Each of the two arms of a wheel rim gripper plugs into the square tube of its jaw slide and must be able to sit in three places: a middle one, 28 mm further out and 22 mm further in. With distances taken along the slide from the tool's centre and the arm in its middle place, the tube is 30 mm square inside with corners of 2.5 mm radius, ends at 283 mm, and takes an upright 10 mm pin at 272 mm; the other jaw's rack may reach out to 141 mm inside it. The arm is a hollow steel box whose inner wall spans 308 to 311 mm and whose outer wall spans 349.5 to 352 mm, with a 4 mm inside bend 17.5 mm above the axis; the rim pushes the arm outward with 550 N, 445 mm below the slide, for 800,000 picks, and 80 of these parts are needed a year.

The load is a bending moment of 550 N x 445 mm = 245 N m, which enters through the arm's two walls. The part therefore runs through both and is welded to each, which calls for S355. It is milled from 35 mm square bar to 29.6 mm, 0.4 mm under the tube's bore, with 2 mm corner chamfers.

Three upright 10.2 mm holes at 244, 272 and 294 mm give the three places. In the middle place the hole at 294 mm lies outside the tube and sees the whole moment: about 90 MPa on what is left beside it.

The inner end lies at 178 mm. Pinned furthest in, it comes to 156 mm, 15 mm clear of the rack. A 22 mm bore, 56 mm deep, lightens this end and stops about 5 mm short of the first pin hole.

At the outer wall the section steps down to a tenon 16 mm high, and the shoulder is chamfered to clear the bend.

The model, in CadQuery:

```python
"""Arm spigot. Goes through both walls of the arm, and is welded all round to each; the inner wall is fused through from both sides before the arm's side plates go on."""

import cadquery as cq

INDEX_Y = 272
INDEX_HOLE = 10.2
INDEX_STEPS = (-28, 0, 22)
ARM_WALL = 2.5
ARM_OUT = 352
SPIGOT, SPIGOT_EDGE, SPIGOT_FROM, TENON = 29.6, 2, 178, 16
SPIGOT_BORE, SPIGOT_BORE_DEPTH = 22, 56  # lightens the free end

# A drilled hole, with its depth to the drill's tip.
r = SPIGOT_BORE / 2
bore = (
    cq.Workplane("XY", origin=(0, SPIGOT_FROM, 0))
    .polyline([(0, 0), (r, 0), (r, SPIGOT_BORE_DEPTH - 0.6 * r), (0, SPIGOT_BORE_DEPTH)])
    .close()
    .revolve(360, (0, 0, 0), (0, 1, 0))
)

tenon = cq.Workplane("XZ", origin=(0, ARM_OUT, 0)).rect(SPIGOT, TENON).extrude(ARM_WALL)

spigot = (
    cq.Workplane("XZ", origin=(0, SPIGOT_FROM, 0))
    .rect(SPIGOT, SPIGOT)
    .extrude(SPIGOT_FROM - ARM_OUT + ARM_WALL)
    .edges("|Y")
    .chamfer(SPIGOT_EDGE)
    .faces(">Y")
    .edges("|X")
    .chamfer(SPIGOT_EDGE)  # the shoulder clears the outer wall's bend
    .union(tenon)
    .cut(bore)
)

spigot = (
    spigot.copyWorkplane(cq.Workplane("XY", origin=(0, 0, SPIGOT / 2)))
    .pushPoints([(0, INDEX_Y + step) for step in INDEX_STEPS])
    .cskHole(INDEX_HOLE, 11.5, 90)
)

result = spigot
```
